Under the seat and the armrest of a folding massage chair, a swinging prop holds the pad at one of four heights. Measure from its pivot axis. There it turns on a steel bush, 12 mm in diameter and 25 mm long, which is fixed through it and sits between two arms 29 mm apart. An 8 mm cross pin is fixed to it with its axis 240 mm below the pivot and 14 mm to one side of the prop's centre line. The pin rests in a pair of slotted plates 25 mm apart, and the prop itself must pass between them. The pad's underside is 13 mm above the pivot axis, and the prop swings more than 90° to fold. Thrust from pivot to pin reaches 2,400 N. The shop makes 6,000 a year for indoor use.

Mild steel square tube, 20 x 1.2 mm, suits both ends. It passes between the plates with at least 2 mm to spare on each side, and its flat face gives the cross pin a straight seat for welding: 10 mm of half width plus 4 mm of pin radius is the 14 mm offset.

That offset bends the tube near the pin. 2,400 N x 14 mm = 34 Nm on 486 mm³ is 69 MPa, and direct thrust adds 28 MPa. Together that is under half of S235's yield.

The tube is sawn to 255 mm and cross-drilled once, at 12.2 mm, which leaves 0.2 mm for slipping in the bush before welding. It runs 7 mm past the pin's axis, so 3 mm of face remains for the weld. Above the pivot it stops at 8 mm: its top edge then swings on a 12.8 mm radius and just clears the pad.

The part in CadQuery (millimetres):

```python
"""Prop."""

import cadquery as cq

TUBE = 20
LIGHT_WALL = 1.2
CORNER = 3
WELD_PLAY = 0.2
BUSH_D = 12
PROP_L = 240
PROP_TOP = 8
PROP_TOE = 7

BUSH_HOLE = BUSH_D + WELD_PLAY
PROP_HOLES = ((0, BUSH_HOLE),)


def square_tube(size, wall, start, end):
    length = end - start
    outer = (
        cq.Workplane("XY", origin=(0, 0, start))
        .rect(size, size)
        .extrude(length)
        .edges("|Z")
        .fillet(CORNER)
    )
    inner = (
        cq.Workplane("XY", origin=(0, 0, start))
        .rect(size - 2 * wall, size - 2 * wall)
        .extrude(length)
        .edges("|Z")
        .fillet(CORNER - wall)
    )
    return outer.cut(inner)


tube = square_tube(TUBE, LIGHT_WALL, -PROP_L - PROP_TOE, PROP_TOP)
for z, d in PROP_HOLES:
    tube = tube.cut(
        cq.Workplane("XZ", origin=(0, 0, z)).circle(d / 2).extrude(TUBE, both=True)
    )

result = tube
```
